Between a robot's tool face and the foot of a welding torch's bracket we need a connecting piece, 2,000 a year.

Robot side:
- ISO 9409-1-50-4-M6: spigot 63 mm in diameter and 6.5 mm long, four M6 threads 8.5 mm deep on a 50 mm circle at 45°, and a 6 mm pin hole at 0° on that circle, 6.5 mm deep.
- The wrist behind it is 75 mm in diameter; nothing should stand out beyond that.

Bracket side, measured from the axis, with x toward the pin hole:
- The foot is flat and 16 mm thick. It has a 10.5 mm hole on the axis and two 6 mm pin holes at x = −24 and x = 12, 6.5 mm deep.
- It is 28 mm wide and reaches from x = −32 to x = 18, where its corners are rounded with a radius of 12 mm and so clear the other two M6 screws. Two scallops 12 mm in diameter keep it clear of the M6 screws on the −x side.
- An M10 x 35 screw holds it, with a washer 4 mm thick under the head.
- The foot is put on after this piece, and must sit flat.

Load: 49 N in any direction at the torch, 116 mm beside the axis and 161 mm below the foot's seat. Welding spatter and dust.

The piece must carry one bolt pattern on top and another below, and the foot stands among the screws of the first, 1 mm from two of the heads, so it would sit flat even if they stood out. The four M6 heads are sunk 7 mm into the underside for the sake of the screws' length: through the full 16 mm an M6 x 20 would reach only 4 mm into the robot, and an M6 x 25 would reach 9 mm, past the end of its 8.5 mm thread. Nine millimetres stay under each head, and an M6 x 16 screw reaches 7 mm into the robot's thread.

The body is 16 mm thick, which gives the M10 thread on the axis room for 15 mm of screw. The torch's 49 N at 198 mm makes 9.7 Nm of bending. Sideways it twists the foot with 49 x 0.116 = 5.7 Nm, and two pins 36 mm apart take that together with the 49 N itself: 49 x 128 / 36 = 174 N on the pin nearer the torch and 49 x 92 / 36 = 125 N on the other, so the joint does not rely on friction.

A rim 6 mm high fits round the spigot with 0.06 mm of play. It is 0.5 mm shorter than the spigot, so the tool face is what seats.

It is a disc with a recess: turned from 6061-T6 to the wrist's 75 mm, then drilled.

The model, in CadQuery:

```python
"""Torch adapter. z = 0 is the foot's seat; the robot's tool face lies at z = 16."""

import math
import cadquery as cq

CLEARANCE = {2.5: 2.7, 3: 3.4, 4: 4.5, 5: 5.5, 6: 6.6, 8: 8.5, 10: 10.5}
SMALL_D = 75
TOOL_SPIGOT_D = 63
TOOL_BOLT_R = 25
TOOL_PIN_D = 6
TORCH_ADAPTER_T, TORCH_ADAPTER_RIM, TORCH_ADAPTER_SUNK = 16, 6, 7
FOOT_PINS = [(-24, 0), (12, 0)]


def polar(r, angle):
    return r * math.cos(math.radians(angle)), r * math.sin(math.radians(angle))


def bolt_circle(r, count):
    """Evenly spaced places that straddle the x axis."""
    return [polar(r, (k + 0.5) * 360 / count) for k in range(count)]


TOOL_BOLTS = bolt_circle(TOOL_BOLT_R, 4)
ADAPTER_RECESS = [(TOOL_SPIGOT_D / 2 + 0.5, TORCH_ADAPTER_T + TORCH_ADAPTER_RIM), (TOOL_SPIGOT_D / 2 + 0.01, TORCH_ADAPTER_T + TORCH_ADAPTER_RIM - 0.5), (TOOL_SPIGOT_D / 2 + 0.01, TORCH_ADAPTER_T)]

r, top = SMALL_D / 2, TORCH_ADAPTER_T + TORCH_ADAPTER_RIM
result = (
    cq.Workplane("XZ")
    .polyline([(0, 0), (r - 0.5, 0), (r, 0.5), (r, top - 0.5), (r - 0.5, top), *ADAPTER_RECESS, (0, TORCH_ADAPTER_T)])
    .close()
    .revolve(360, (0, 0), (0, 1))
    .faces("<Z").workplane(origin=(0, 0, 0))
    .pushPoints(TOOL_BOLTS).cboreHole(CLEARANCE[6], 11, TORCH_ADAPTER_SUNK)
    .pushPoints([(0, 0)]).hole(10)
    .pushPoints(FOOT_PINS).hole(TOOL_PIN_D - 0.02, TOOL_PIN_D)
    .copyWorkplane(cq.Workplane("XY", origin=(0, 0, TORCH_ADAPTER_T)))
    .pushPoints([(TOOL_BOLT_R, 0)]).hole(TOOL_PIN_D - 0.02, TOOL_PIN_D)
)
```
